At the tail of a small quadcopter, two posts hold the top and bottom plates apart and also serve as masts for plastic antenna holders.

- Distance between the plates: 30 mm.
- An M3 x 8 screw enters from each end, through 2.5 mm of plate below and 2 mm above.
- The holders' slit sleeves are reamed to 5.9 mm and together cover the post's whole height. They are pushed on from the top and must neither turn nor creep in flight.
- Load from the top plate: up to 17 N along the post.
- Outdoor use, with crashes.
- 400 a year.

The sleeves cover the full height, so the post is a straight cylinder without a waist. At 6 mm diameter it spreads the 5.9 mm sleeves by 0.1 mm, and a knurl from end to end stops them turning. Chamfers of 0.3 mm let them start.

I turn it from 6061 aluminium bar and anodise it for outdoor use. The load hardly matters: 17 N on the 21 mm² left round the thread is under 1 MPa. The thread sets the proportions, with 1.5 mm of wall outside M3.

The screws reach 5.5 mm in from below and 6 mm from above. Both ends are therefore tapped 7 mm deep, with the tapping drill 1.5 mm deeper. The middle 13 mm stays solid.

The model, in build123d:

```python
"""Rear standoff. Knurled from end to end, where the antenna sleeves grip it, and tapped M3 at both."""

from build123d import *

INSIDE_H = 30
POST_D = 6
POST_THREAD = 7
LEAD_IN = 0.3
UP = (Align.CENTER, Align.CENTER, Align.MIN)

with BuildPart() as post:
    Cylinder(POST_D / 2, INSIDE_H, align=UP)
    chamfer(post.edges().filter_by(GeomType.CIRCLE), LEAD_IN)
    with Locations(Plane.XY.offset(INSIDE_H), Plane.XY.reverse()):
        Hole(1.5, POST_THREAD)
        Hole(1.25, POST_THREAD + 1.5)

result = post.part
```
